A wall clock of 1.5 kg hangs from its top board, which also ties the case together and holds the upper edge of the dial.

- Across: the two sides have housings 10 mm high, whose floors lie 81 mm either side of the centre line.
- Front to back: it fills the 72 mm between the backboard and the dial.
- Dial: two holes for 3 mm wood screws, 66 mm either side of centre, at mid-thickness. The screws reach 18 mm in.
- Behind: the 9 mm backboard has holes for the same screw at 45 mm either side of centre, and the wall hanger at 9 mm either side, all at mid-thickness. These screws reach up to 16 mm in.
- The whole weight, 15 N, passes through the hanger's two screws.
- The winding key lies on top when not in use.
- Kitchen damp; white painted case; 20,000 a year.

Glue holds this board's ends in the housings and wood screws in its edges do the rest, so the wood matters more than the shape. I use beech, which grips a thread well, as a plain block 162 × 10 × 72 mm, cut, drilled and painted.

The housings set the 10 mm thickness. It leaves 3.5 mm of wood above and below a 3 mm screw, provided that the screw runs straight. So each one gets a pilot, 2.1 mm across and 19 mm deep, a little deeper than the longest screw reaches. There are two in front, at 66 mm either side, and four behind, at 45 and 9 mm. Front and rear pilots cannot meet, as 38 mm of the 72 is used at most.

The hanger's pair share 15 N, under 8 N each, which is little for a 3 mm screw in beech. The top stays flat and gives the key a place to lie.

The model, in CadQuery:

```python
"""Top board."""

import cadquery as cq

TOP = 88
SIDE_T = 7
CASE_HALF = 85
CASE_DEPTH = 72
CROSS_T = 10
HOUSING = 3
CROSS_Y, CROSS_HALF = TOP - CROSS_T / 2, CASE_HALF - SIDE_T + HOUSING
PILOT_D = 2.1
PILOT_DEPTH = 19
BACK_SCREWS = [(x, CROSS_Y) for x in (-45, 45)]
HANGER_PITCH = 18
HANGER_SCREWS = [(s * HANGER_PITCH / 2, CROSS_Y) for s in (-1, 1)]
DIAL_SCREWS = [(x, y) for x in (-66, 66) for y in (-CROSS_Y, CROSS_Y)]
depth = CASE_DEPTH
rear_screws = BACK_SCREWS + HANGER_SCREWS

rear_pilots = (
    cq.Workplane("XY", origin=(0, 0, -depth))
    .pushPoints([(x, 0) for x, _ in rear_screws])
    .circle(PILOT_D / 2)
    .extrude(PILOT_DEPTH)
)

board = (
    cq.Workplane("XY", origin=(0, 0, -depth))
    .box(2 * CROSS_HALF, CROSS_T, depth, centered=(True, True, False))
    .faces(">Z")
    .workplane(origin=(0, 0, 0))
    .pushPoints(sorted({(x, 0) for x, _ in DIAL_SCREWS}))
    .hole(PILOT_D, PILOT_DEPTH)
    .cut(rear_pilots)
)

result = board
```
